The near edge of a carrier's load deck needs a rail that supports the deck panels and takes lashing straps. Measure from its rear end.

Three cross members, 60 mm wide and 80 mm high, meet its inner face with centres at 165, 908 and 1,588 mm. A corner post starts at 2,280 mm. Deck panels lie on top and are screwed down with M6 from above; their holes will follow yours. A load guard stands on the rear end, held by two M12 bolts that pass down through the rail at 85 and 145 mm, 23 mm in from the outer face. An M20 bolt crosses the rail at 2,145 mm, at mid-height.

Strap hooks pull up with 10 kN, at points no more than 400 mm apart. The track runs 131 mm below the panels' undersides. It is used outdoors; 40 a year.

Straps bend the rail upward between the cross members, and a closed section also resists the twist from a hook on one face. I saw it from S355 hollow section, 40 × 80 × 4 mm and 2,280 mm long, as high as the cross members. It stays 51 mm above the track.

Seven hook cut-outs sit in the outer wall, 308 mm apart, with a 22 mm tie hole after each. They are about 63 mm wide near the bottom and narrow to a rounded top, so a hook slides up into the narrow end. The worst one is 353 mm from a cross member in a 743 mm bay: 10 kN gives 1.85 kN m and about 130 MPa in the cut section.

Fifteen countersunk seats on top take M6 rivet nuts, because the inside can't be reached. They are cut after welding. At the guard's bolts, the top wall has 13.5 mm holes and the bottom 20.5 mm, so that spacer tubes can be pushed in from below.

The model, in FreeCAD:

```python
"""Side rail. x runs forward, and its zero lies 1,020 mm ahead of the rear end; y and z are from the middle of the section, and the outer face looks toward -y."""

import FreeCAD as App
import Part
from FreeCAD import Vector

UP = Vector(0, 0, 1)
DOWN = Vector(0, 0, -1)
NEAR = Vector(0, -1, 0)
FAR = Vector(0, 1, 0)
CLEAR = {3: 3.4, 4: 4.5, 5: 5.5, 6: 6.6, 8: 9, 10: 11, 12: 13.5, 16: 17.5, 20: 22}
RIVET_NUT = {6: (9, 12, 13.5, 6.5), 8: (11, 14, 15, 8)}  # countersunk blind rivet nuts: hole, head, length as set, thread
SLIP = 0.5
DECK_X = (-1020, 1340)
DECK_Y = 580
DECK_H = 80
TUBE_WALL = 4
TUBE_R = 2
EDGE_W = 40
POCKET_W = 80
GUARD_SLEEVE = (20, 3)
SIDE_SLEEVE = (30, 4)
EDGE_SCREW_X = (-775, -625, -475, -325, -190, -40, 92, 224, 356, 488, 640, 785, 930, 1075, 1220)
HOOK_X, HOOK_STEP, HOOKS, HOOK_DZ, TIE_HOLE = -810, 308, 7, -33, 22
SIDE_BOLT_X, SMALL_HOLE_X = 1125, (-965, -903)
FOOT_BOLT_X = (-935, -875)
FOOT_BOLT_Y = 557


def drill(d, depth, points, axis=UP):
    """Cutters for holes, from points on a face that looks along the axis."""
    return [Part.makeCylinder(d / 2, depth, Vector(*p), axis * -1) for p in points]


def nut_seat(d, t, points):
    """Cutters for countersunk rivet nut holes, down through a wall."""
    r, head_r = RIVET_NUT[d][0] / 2, RIVET_NUT[d][1] / 2
    sink = head_r - r  # 90 degree countersink
    cone = Part.makeCone(head_r, r, sink, Vector(0, 0, 0), DOWN)
    hole = Part.makeCylinder(r, t - sink, Vector(0, 0, -sink), DOWN)
    seat = cone.fuse(hole)
    return [seat.translated(Vector(*p)) for p in points]


def rounded_bar(w, h, r, x0, x1):
    """A solid bar along x with rounded long edges."""
    bar = Part.makeBox(x1 - x0, w, h, Vector(x0, -w / 2, -h / 2))
    return bar.makeFillet(r, [e for e in bar.Edges if abs(e.BoundBox.XLength - (x1 - x0)) < 0.01])


def box_tube(w, h, x0, x1, wall=TUBE_WALL):
    """A length of hollow section, along x."""
    outer = rounded_bar(w, h, wall + TUBE_R, x0, x1)
    return outer.cut(rounded_bar(w - 2 * wall, h - 2 * wall, TUBE_R, x0, x1))


EDGE_Y, EDGE_END = DECK_Y - EDGE_W / 2, DECK_X[1] - POCKET_W
HOOK = [(-36, 0, 5), (36, 0, 5), (20, 24, 22), (-20, 24, 22)]  # the cut-out that a strap's hook takes: x, z, corner radius
HOOKS_X = [HOOK_X + HOOK_STEP * k for k in range(HOOKS)]


def hook_cutter():
    """The hook cut-out as a solid, one wall thick toward +y."""
    points = [Vector(x, 0, z) for x, z, r in HOOK]
    cutter = Part.Face(Part.makePolygon(points + points[:1])).extrude(FAR * TUBE_WALL)
    for x, z, r in HOOK:
        middle = Vector(x, TUBE_WALL / 2, z)
        corner = [e for e in cutter.Edges if e.CenterOfMass.distanceToPoint(middle) < 0.01]
        cutter = cutter.makeFillet(r, corner)
    return cutter


def pierce_edge(hooks, rounds, smalls):
    """Cutters for the hook cut-outs and tie holes in the outer wall of an edge rail."""
    face = -EDGE_W / 2
    hook = hook_cutter()
    cutters = [hook.translated(Vector(x, face, HOOK_DZ)) for x in hooks]
    cutters += drill(TIE_HOLE, TUBE_WALL, [(x, face, 0) for x in rounds], NEAR)
    cutters += drill(11, TUBE_WALL, [(x, face, 0) for x in smalls], NEAR)
    return cutters


rail = box_tube(EDGE_W, DECK_H, DECK_X[0], EDGE_END)
cutters = pierce_edge(HOOKS_X, [x + HOOK_STEP / 2 for x in HOOKS_X], SMALL_HOLE_X)
cutters += drill(CLEAR[20], TUBE_WALL, [(SIDE_BOLT_X, -EDGE_W / 2, 0)], NEAR)
cutters += drill(SIDE_SLEEVE[0] + SLIP, TUBE_WALL, [(SIDE_BOLT_X, EDGE_W / 2, 0)], FAR)
cutters += nut_seat(6, TUBE_WALL, [(x, 0, DECK_H / 2) for x in EDGE_SCREW_X])
cutters += drill(CLEAR[12], TUBE_WALL, [(x, EDGE_Y - FOOT_BOLT_Y, DECK_H / 2) for x in FOOT_BOLT_X])
cutters += drill(GUARD_SLEEVE[0] + SLIP, TUBE_WALL, [(x, EDGE_Y - FOOT_BOLT_Y, -DECK_H / 2) for x in FOOT_BOLT_X], DOWN)

result = rail.cut(cutters)
Part.show(result)
```
